In a drone's direct-drive motor this shaft hangs the spinning bell on two bearings and centres the propeller hub on it. Down from the bell's top face come the bell's 10.00 mm bore to 7.5 mm, a 1 mm shim, a bearing from 8.5 to 14.5, a spacer, and a bearing from 19.5 to 25.5, both 10 mm in the bore; a 12 mm washer under the last one must clamp the stack against the bell. The hub stands on the same face with a 14.05 mm through bore, and screws of its own pass the torque to the bell. Thrust is 80 N upward at up to 5,000 rpm in damp, sprayed air, for 900 motors a year.

Thrust lifts the bell, so the shaft needs a head above it and a pull from below. The head is 14 mm across and 3 mm high: it takes the 80 N from the bell's face and centres the hub in its 14.05 mm bore.

Below it a 10.03 mm seat presses into the bell with 0.03 mm of interference, and from 7.5 mm down the journal is 10.005 mm, a light bearing fit. A 9.4 mm relief under the head lets the grinding wheel run out and the head sit flat.

The shaft is 25.3 mm long below its head, 0.2 mm short of the lower bearing's face, so the washer clamps the ring and not the shaft. An M4 thread, 10 mm deep, takes its screw. I turn the shaft from 420 stainless against rust and harden all of it to 50 HRC, head included, because this steel resists rust well only when hardened; then I grind the length below the head.

The model, in CadQuery:

```python
"""Motor shaft. Its head bears on the bell at z = 0."""

import cadquery as cq

PITCH = {3: 0.5, 4: 0.7, 5: 0.8, 6: 1.0}
LEAD_IN = 0.5
WASHER_T = 1
BASE_Z = 16.5
BASE_H = 17
BEARING_BORE = 10
JOURNAL_D = BEARING_BORE + 0.005
BELL_CEILING = BASE_Z + BASE_H + WASHER_T
HUB_Z = 42
SHAFT_HEAD, SHAFT_PRESS, SHAFT_RELIEF, SHAFT_THREAD = (14, 3), 0.03, (9.4, 1.5), 10
SHAFT_L = HUB_Z - BASE_Z - 0.2


def rod(at, d, length):
    return cq.Workplane("XY", origin=at).circle(d / 2).extrude(length)


def core_depth(size, depth):
    """How deep the tap drill goes for a blind thread."""
    return depth + 3 * PITCH[size]


def blind_thread(at, size, depth):
    return rod(at, size, depth).union(rod(at, size - PITCH[size], core_depth(size, depth)))


def turned(profile):
    """A half section of (radius, height) points, revolved about z."""
    return cq.Workplane("XZ").polyline(profile).close().revolve(360, (0, 0, 0), (0, 1, 0))


head, journal, relief, seat = SHAFT_HEAD[0] / 2, JOURNAL_D / 2, SHAFT_RELIEF[0] / 2, (BEARING_BORE + SHAFT_PRESS) / 2
seat_l = HUB_Z - BELL_CEILING
shaft = turned([(0, SHAFT_HEAD[1]), (head - LEAD_IN, SHAFT_HEAD[1]), (head, SHAFT_HEAD[1] - LEAD_IN), (head, 0), (relief, 0), (relief, -SHAFT_RELIEF[1]), (seat, -SHAFT_RELIEF[1]),
                (seat, -seat_l), (journal, -seat_l), (journal, LEAD_IN - SHAFT_L), (journal - LEAD_IN, -SHAFT_L), (0, -SHAFT_L)])
shaft = shaft.cut(blind_thread((0, 0, -SHAFT_L), 4, SHAFT_THREAD))

result = shaft
```
